- The middle of a two-blade drone rotor. It holds both folding blades and rocks on one level pin.
- Datum: the top of the motor, z = 0, on the rotor's axis; x along the blades.
- Rocking pin: 10 mm, along y at z = 43, between ears 42.2 mm apart. It runs in flanged bushes, 12 mm outside, with 2 mm flanges.
- Rubber bumpers 11 mm across at x = ±33, with tops at z = 12.7, must stop the rocking at 5° each way.
- Blade roots: 15 mm thick, centred at z = 31, with a 30 × 1.5 mm washer on each face. Each folds sideways on a 10 mm pin at x = ±50, by 94° each way, where its side stops against this part. The root reaches 17 mm inward from the pin and up to 19 mm to each side.
- At 2,000 rpm each blade pulls outward with about 6.3 kN and lifts 270 N, centred about 530 mm from the axis. Drive torque is 40 N m.
- Failure would lose the aircraft. 16,000 a year.

Because every turn loads this part and nothing backs it up, I forge it in 6061-T6, free of casting pores, and mill only what must fit.

The body is 30 mm high at the blades and 39 mm at the rocking pin, 38 mm wide at the middle and 134 mm long. Each end is forked by an 18 mm slot, which takes root and washers and leaves two 6 mm cheeks. At the pin a cheek has (35.4 − 10) × 6 = 152 mm², of which its rounded edges take 1, and carries half the pull, 3.15 kN: 21 MPa. Lift adds 270 × 0.48 = 130 N m; as a couple between cheeks 24 mm apart, that is 5.4 kN. With the pull, the lower cheek sees (5,400 + 3,150) / 151 = 57 MPa at the pin, its weakest section, and 8,550 / 228 = 38 MPa at the slot's root. A crack would start at sharp inner corners there, so each has a 1.5 mm radius. It ends 3.5 mm short of the washers and is no higher than they are thick, so the root clears it too, open or folded. How the cheeks bend locally under the washers is to be tested.

Flats 38 mm apart take the bushes between the ears, and run down to the underside. Left as forged below the bushes, the sides would be 41 mm wide at the parting line and pass the ears with only 0.6 mm a side, which leftover flash and die mismatch can use up; the flats give 2.1 mm. They leave 5 mm beside the pocket, and 38 × 6 = 228 mm² at the slot's root. The underside lies at z = 16, which lets it meet the bumpers at 5°. A pocket from below saves mass. The section at x = 17 keeps about 790 mm² and 53,000 mm⁴, its centroid 21 mm above the underside and 6 mm above the pull. Lift bends it with 270 × 0.513 = 139 N m and the pull with 6,300 × 0.006 = 38 N m, so the underside beside the pocket sees 177,000 × 21 / 53,000 + 6,300 / 790 = 78 MPa, more than the cheeks; the stress beside it is to be tested too. Draft is 3° each way from the blades' mid-height. A forging die can't fill sharp edges, so the outer edges along top and underside and the pocket's rim have a 2 mm radius.

The model, in CadQuery:

```python
"""Blade clamp. Forged solid, then forked at each end for a blade."""

import cadquery as cq

BOTH = (1, -1)
PIN_D = 10
BUSH_D = 12
ROCK_Z = 43
BLADE_Z = 31
BLADE_BOLT, ROOT_T, WASHER_T, CLAMP_H, CLAMP_W, CLAMP_FLAT, CLAMP_BLOCK = 50, 15, 1.5, 30, 41, 19, 30

CLAMP_SLOT, CLAMP_END = ROOT_T + 2 * WASHER_T, BLADE_BOLT + 17
low, top = BLADE_Z - CLAMP_H / 2, BLADE_Z + CLAMP_H / 2

plan_points = [
    (-CLAMP_END, -17),
    (-22, -CLAMP_W / 2),
    (22, -CLAMP_W / 2),
    (CLAMP_END, -17),
    (CLAMP_END, 17),
    (22, CLAMP_W / 2),
    (-22, CLAMP_W / 2),
    (-CLAMP_END, 17),
]
plan = (
    cq.Sketch()
    .polygon([*plan_points, plan_points[0]])
    .vertices("<Y or >Y")
    .fillet(120)
    .reset()
    .vertices("<X or >X")
    .fillet(16)
    .reset()
)

side_points = [(-80, low), (80, low), (80, top), (22, top), (0, ROCK_Z + 14), (-22, top), (-80, top)]
side = (
    cq.Sketch()
    .polygon([*side_points, side_points[0]])
    .vertices("<<X[-2] or >>X[-2]")
    .fillet(12)
    .reset()
    .vertices(">Y")
    .fillet(14)
    .reset()
)

pocket = (
    cq.Workplane("XY", origin=(0, 0, low))
    .placeSketch(cq.Sketch().rect(50, 28).vertices().fillet(8).reset())
    .extrude(17, taper=6)
    .faces(">Z")
    .edges()
    .fillet(4)
)

part = (
    cq.Workplane("XY", origin=(0, 0, BLADE_Z))
    .placeSketch(plan)
    .extrude(28, both=True, taper=3)
    .intersect(cq.Workplane("XZ").placeSketch(side).extrude(30, both=True))
    .cut(pocket)
)

# a forging die can't fill sharp edges
part = (
    part.edges()
    .filter(lambda e: abs(e.Center().y) > 1 and not low + 0.1 < e.Center().z < top - 0.1)
    .fillet(2)
)

# a crack would start at sharp corners
slots = (
    cq.Workplane("XZ")
    .pushPoints([(s * (CLAMP_BLOCK + 80) / 2, BLADE_Z) for s in BOTH])
    .rect(80 - CLAMP_BLOCK, CLAMP_SLOT)
    .extrude(30, both=True)
    .edges("|Y")
    .fillet(1.5)
)
part = part.cut(slots)

# over the full height, so that no flash is left beside the ears
part = part.intersect(cq.Workplane("XY").box(160, 2 * CLAMP_FLAT, 70, centered=(True, True, False)))

bush_hole = cq.Workplane("XZ", origin=(0, 0, ROCK_Z)).circle(BUSH_D / 2).extrude(30, both=True)
pin_holes = (
    cq.Workplane("XY")
    .pushPoints([(s * BLADE_BOLT, 0) for s in BOTH])
    .circle(PIN_D / 2)
    .extrude(70)
)

result = part.cut(bush_hole).cut(pin_holes)
```
